The meter on a piece of gym equipment runs on two AA cells, and the user changes them perhaps once a year. Please design the door.

The cells lie in a pocket in the back of an ABS case. The pocket's mouth is 62.8 x 36.8 mm, in a flat face. Two brass inserts with M3 threads, 6 mm deep, are set in that face on the pocket's long centre line, 40 mm to each side of its middle. The cells come up to within 2.05 mm of the face. The door must keep them in when the machine is tipped for storage, and small children shouldn't get it open by hand. 10,000 a year, indoors.

With the cells only 2.05 mm below the face, a flat plate on top of the case is the natural door: they can lift no further than that before they meet it, so nothing need project into the pocket. I mould it in ABS like the case, 2 mm thick and fed at one end.

It measures 92 x 44 mm with 6 mm corners. That covers the mouth by 3.6 mm along its sides and 14.6 mm at its ends, where the screws are. For one change a year, two M3 screws are no burden, and a child can't undo them by hand. Their holes are 3.4 mm, which gives the moulding some tolerance, and M3 x 8 screws through the 2 mm plate use the inserts' full 6 mm.

The part in FreeCAD (millimetres):

```python
"""Battery door. The pocket's middle is at (0, CELLS_Y), and z = 0 lies on the case's face."""

import FreeCAD as App
import Part
from FreeCAD import Vector

DOOR_SCREWS = [(-40, 5), (40, 5)]
CELLS_Y = 5

t = 2

door = Part.makeBox(92, 44, t, Vector(-92 / 2, CELLS_Y - 44 / 2, 0))
upright = [e for e in door.Edges if e.BoundBox.ZLength > t / 2]
door = door.makeFillet(6, upright)

holes = [Part.makeCylinder(3.4 / 2, t, Vector(x, y, 0)) for x, y in DOOR_SCREWS]
result = door.cut(holes)

Part.show(result)
```
